Four charge lights sit on a circuit board inside a battery pack, and the user must see them in four slots in the lid. This piece brings the light up and closes the slots against dust.

Heights are from the top of the board, y is the aircraft's, aft.

All slots lie on the centre line, 1.4 mm wide with round ends: y 43.8 to 45.8, 48 to 51.5, 53.5 to 58.3, and 60.3 to 66. One light lies under each. Leave the first 1 mm above the board free for them. The lid's outer face falls from about 7.2 mm at the front slot to about 3.6 mm at the end of the last one, and the lid is 1.2 mm thick.

The lights should look subdued when off. 60,000 packs a year, fitted from inside.

Light has to travel up to 6 mm through narrow slots, so the piece is smoked polycarbonate: clear enough for a light close behind it, dark when the light is off.

Four separate plugs would be tiny and easy to mix up. One moulding places all four at once: a strip 3.4 mm wide and 1.1 mm thick, with four ribs that rise from it into the slots. The strip begins 1.1 mm above the board, clear of the lights, and ends at 2.2 mm, low enough to pass under the lid where the roof is lowest.

Each rib is 0.15 mm smaller than its slot on every side at the foot and narrows slightly upward. Ribs and slots, as moulded, can each be some 0.05 mm out in size and in place. At worst the two sizes take 0.05 mm a side and the two places 0.1 mm, together 0.15 mm. The rear rib, the tightest, has 0.15 to 0.17 mm a side within the lid, so the piece still slides in; with 0.01 mm at the foot it often would not. Thick, clear glue closes the gap against dust. It is laid round each slot inside the lid before the ribs go in, and the lid lies face down on a soft pad, which keeps the ribs level with the roof until the glue sets. The ribs' tops follow the roof and lie flush. At its rear end the strip, wider than the slots, lies close under the lid and stops the piece from inside. Glue holds it. The price of one strip is that a little light leaks to the neighbouring slot.

The model, in CadQuery:

```python
"""Light guide. Heights here are the aircraft's: the top of the board lies at z = 52.8."""

import math
import cadquery as cq

LEAN = 0.009  # draft of the ribs, mm a mm (0.5 degrees)
HALF_WIDTH = 22.3
ROOF = [(-57, 54, 17, 51.5, 0.1, 52.5), (-38, 57.2, 16.6, 54.1, 0.2, 54.5), (-19, 59.5, 16.2, 55.2, 0.4, 54.8), (0, 60.9, 15.8, 55.3, 0.6, 54.4), (19, 61.5, 15.2, 54.6, 0.85, 53.7),
        (38, 60.7, 14.4, 53.1, 1, 53), (57, 58.1, 13.2, 50.8, 1.1, 52), (76, 54.3, 11.8, 48.1, 1.1, 51), (95, 49.4, 10.2, 45.2, 1.1, 50)]
CROWN = 0.7
GUIDE_Z = 53.9
GAUGE_SLOTS, GAUGE_WIDTH = [(43.8, 45.8), (48, 51.5), (53.5, 58.3), (60.3, 66)], 1.4


def spine():
    """All that lies under the crowned deck and its two hollow flanks."""
    sections = []
    for y, top, crest_x, foot_z, sag, _ in ROOF:
        crest_z = top - CROWN
        fall = (crest_z - foot_z) / (HALF_WIDTH - crest_x)
        foot_x, foot_end = HALF_WIDTH + 1, foot_z - 0.5 * fall
        hollow_x, hollow_z = (crest_x + foot_x) / 2, (crest_z + foot_end) / 2 - sag
        section = (
            cq.Workplane("XZ", origin=(0, y, 0))
            .moveTo(foot_x, 0)
            .lineTo(foot_x, foot_end)
            .spline([(hollow_x, hollow_z), (crest_x, crest_z)], parameters=[0, 1, 2], includeCurrent=True)
            .spline([(0, top), (-crest_x, crest_z)], parameters=[0, 1, 2], includeCurrent=True)
            .spline([(-hollow_x, hollow_z), (-foot_x, foot_end)], parameters=[0, 1, 2], includeCurrent=True)
            .lineTo(-foot_x, 0)
            .close()
        )
        sections.append(section.val())
    return cq.Workplane(obj=cq.Solid.makeLoft(sections))


first, last = GAUGE_SLOTS[0][0], GAUGE_SLOTS[-1][1]
guide = (
    cq.Workplane("XY", origin=(0, (first + last) / 2, GUIDE_Z))
    .rect(3.4, last - first + 1)
    .extrude(1.1)
    .edges("|Z")
    .fillet(0.8)
)

under_deck = spine()
play = 2 * 0.15  # 0.15 a side for moulding errors, closed with glue
for a, b in GAUGE_SLOTS:
    rib = (
        cq.Workplane("XY", origin=(0, (a + b) / 2, GUIDE_Z + 1.1))
        .slot2D(b - a - play, GAUGE_WIDTH - play, 90)
        .extrude(62 - GUIDE_Z - 1.1, taper=math.degrees(math.atan(LEAN)))
    )
    guide = guide.union(rib.intersect(under_deck))

result = guide
```
